After a die is filled, the surplus powder has to be struck off level with the turning die table. A fixed holder is ready; it needs a blade that rides on the table. One per press, 40 a year.

The holder has a slot from below, 4.2 mm wide. Lengths count from the slot's closed end, whose corners are rounded 1.6 mm; it is open at the other end, at 65 mm. Heights count from the table: the holder's underside is at 2 mm, the slot's roof at 10.

Two spring plungers, at 15 and 52 mm, push down with 4 to 10 N each. Their tips are at height 9 in mid-stroke and move 1 mm either way. A 3 mm pin crosses the slot at 33.5 mm, height 5. It must keep the blade from falling out when the feeder is lifted off.

The table is hardenable stainless steel and passes at up to 2.4 m/s, dry. It must not be scored. The blade touches the product and is washed.

The blade rubs dry on a table that costs far more than it does, so the blade should be what wears. PTFE slides without oil, is soft enough not to score steel, and may touch the product. It is cut from 4 mm sheet, which leaves 0.2 mm of play in the slot to move up and down.

It is 63 mm long: it begins 2 mm from the slot's end, past the rounded corners, and finishes flush with the holder. At 9 mm high it meets the plungers in mid-stroke, stands 2 mm out of the holder and has 1 mm of room above.

An upright slot, 3.2 by 5.2 mm, fits round the pin. The blade can move about 1 mm either way, so it follows the table, takes up about 1 mm of wear, and still hangs on the pin when the feeder comes off. How long that millimetre lasts has to be tested.

The part in FreeCAD (millimetres):

```python
"""Scraper blade. The closed end of the holder's slot is at x = 3, the table at z = 0."""

import FreeCAD as App
import Part
from FreeCAD import Vector

SCRAPER_L = 68
SCRAPER_BLADE = (4, 9, 5)
SCRAPER_PIN = (36.5, 5)


def slot(length, width, start, end, at):
    """Makes an upright slot cutter from start to end along Y."""
    x, z = at
    r = width / 2
    h = length / 2 - r
    a = Vector(x - r, start, z - h)
    b = Vector(x + r, start, z - h)
    c = Vector(x + r, start, z + h)
    d = Vector(x - r, start, z + h)
    outline = Part.Wire([
        Part.Arc(a, Vector(x, start, z - h - r), b).toShape(),
        Part.LineSegment(b, c).toShape(),
        Part.Arc(c, Vector(x, start, z + h + r), d).toShape(),
        Part.LineSegment(d, a).toShape(),
    ])
    return Part.Face(outline).extrude(Vector(0, end - start, 0))


thick, height, start = SCRAPER_BLADE
blade = Part.makeBox(SCRAPER_L - start, thick, height, Vector(start, -thick / 2, 0))
blade = blade.cut(slot(5.2, 3.2, -thick, thick, SCRAPER_PIN))

result = blade
Part.show(result)
```
